A mower is lifted by two upright hitch brackets on its hood. When the loader turns or brakes on a slope, the mower swings sideways and tries to bend them. This part stiffens a bracket; there is one on each side of it.

- The bracket is a plate 8 mm thick, welded upright along the middle of a foot 110 mm wide.
- The foot's middle facet is 155 mm long between its bend lines. Beyond it the foot slopes away, and bolt heads stand there.
- Above that facet a lashing eye, a 32 mm hole, goes through the bracket. Its lowest point is 54.5 mm above the foot.
- Worst load: 2.6 kN sideways on one bracket, 120 mm above the foot.
- Lifting ribs move close beside the bracket, beyond the end of that facet. Nothing may reach past that end.
- Both bracket and foot are structural steel and can be welded to.
- Outdoors; 1,200 a year.

Taken alone, 150 mm of the 8 mm bracket has a section modulus of 1,600 mm³. At 120 mm the 2.6 kN would bend its root to 195 N/mm², again and again. A sloping plate on each side moves that root upward.

The brace starts 40 mm out from the bracket's face and meets it 45 mm up, so it is 60 mm long on the slope. The lever above it falls to 75 mm. Where the lashing eye takes 24 mm out of the 120 mm of bracket above the brace, 15 mm higher, 2.6 kN at 60 mm on 1,024 mm³ makes 152 N/mm². The brace's top edge, where the weld holds all 120 mm of bracket, is loaded as highly: 2.6 kN at 75 mm on 1,280 mm³ makes 152 N/mm² too, a fifth less than without the brace. Its lower edge stays 11 mm inside the foot's edge, which leaves a land for the weld. The top weld runs unbroken below the lashing eye, whose rim is 9.5 mm above the brace's top edge: a weld 6 mm high stays 3.5 mm clear of it. If the brace met the bracket 55 mm up, the rim would dip 0.5 mm below its top edge. The weld would have to be left out there for 30 mm, and the 90 mm of bracket that it still held would see 176 N/mm².

It is a flat trapezium, 150 mm wide at the foot and 120 mm at the bracket. The foot's middle facet is 155 mm long, so the brace uses nearly all of it and still keeps clear of the bolts and the ribs.

The material is 6 mm S355, laser-cut. With no fold or hole, one pattern fits both sides.

The model, in CadQuery:

```python
"""Hitch brace."""

import math

import cadquery as cq

PLATE = 6
BRACE_FOOT, BRACE_RISE = 40, 45  # the top weld passes below the lashing eye

brace_length = math.hypot(BRACE_FOOT, BRACE_RISE)

result = (
    cq.Workplane("XY")
    .polyline([(-60, brace_length), (-75, 0), (75, 0), (60, brace_length)])
    .close()
    .extrude(PLATE)
)
```
